Please design the top platform of a small quadcopter. It holds the autopilot, receiver and a light payload, 0.25 kg together, through 3 g landings. They are fixed with straps up to 25 mm wide, running either way, and customers place them as they like.

From the craft's centre, eight M3 threaded standoffs, 5.5 across flats, carry it at (±28.3, ±42.4) and (±42.4, ±28.3). Wires rise from the hub in the middle and along both diagonals.

Further down, screws with 5.7 mm heads sit at (±40.3, ±54.4) and (±54.4, ±40.3); a straight key must reach them with the platform in place. The propellers sweep no nearer than 98 mm from the centre. We build 1,000 craft a year, and the platform should weigh next to nothing.

The load is small, 0.25 × 9.81 × 3 = 7.4 N on eight supports, so the openings decide the shape more than strength does. It is routed from 2 mm woven carbon plate.

The hub screws set the outside. Their heads begin 51.6 mm from the centre lines, so a 96 mm square, with its edge at 48, lets a key pass and still leaves 4 mm outside the standoff holes. The corners are cut by 13.5.

Two rows of strap slots on each of the four sides, 36 x 8, sit 22 and 38 mm from the centre. Straps can cross either way at two widths. Bars of 8 mm remain between the rows and 6 mm outside them. Wires come through a 20 mm hole in the middle and a 5 mm slot on each diagonal, which passes between the two standoffs of that corner. Cut edges are tumbled so that they don't chafe straps.

The part in CadQuery (millimetres):

```python
"""Deck."""

import math

import cadquery as cq

M3_HOLE = 3.2
ARM_ANGLES = (45, 135, 225, 315)
INNER_SCREW_R = 50
ROOT_SCREW_SPAN = 20
PLATE_T = 2
DECK_W, DECK_CUT, DECK_RADIUS, DECK_HOLE = 96, 13.5, 2, 20
STRAP_SLOT_ROWS, STRAP_SLOT_L, STRAP_SLOT_W = (22, 38), 36, 8
DECK_SLOT_FROM_R, DECK_SLOT_TO_R, DECK_SLOT_W = 35.5, 55.5, 5


def on_arm(along, across, angle):
    """A point of the arm that stands at this angle, as x and y from the middle of the hub."""
    c, s = math.cos(math.radians(angle)), math.sin(math.radians(angle))
    return along * c - across * s, along * s + across * c


def root_screws(radius):
    return [on_arm(radius, side * ROOT_SCREW_SPAN / 2, angle) for angle in ARM_ANGLES for side in (1, -1)]


INNER_SCREWS = root_screws(INNER_SCREW_R)


def octagon(width, cut, radius, thickness):
    return (
        cq.Workplane("XY")
        .rect(width, width)
        .extrude(thickness)
        .edges("|Z")
        .chamfer(cut)
        .edges("|Z")
        .fillet(radius)
    )


deck = octagon(DECK_W, DECK_CUT, DECK_RADIUS, PLATE_T).faces(">Z").workplane(origin=(0, 0, 0)).hole(DECK_HOLE)
for row in STRAP_SLOT_ROWS:
    deck = deck.polarArray(row, 0, 360, 4).slot2D(STRAP_SLOT_L, STRAP_SLOT_W, 90).cutThruAll()
deck = (
    deck.polarArray((DECK_SLOT_FROM_R + DECK_SLOT_TO_R) / 2, ARM_ANGLES[0], 360, 4)
    .slot2D(DECK_SLOT_TO_R - DECK_SLOT_FROM_R, DECK_SLOT_W)
    .cutThruAll()
    .pushPoints(INNER_SCREWS)
    .hole(M3_HOLE)
)

result = deck
```
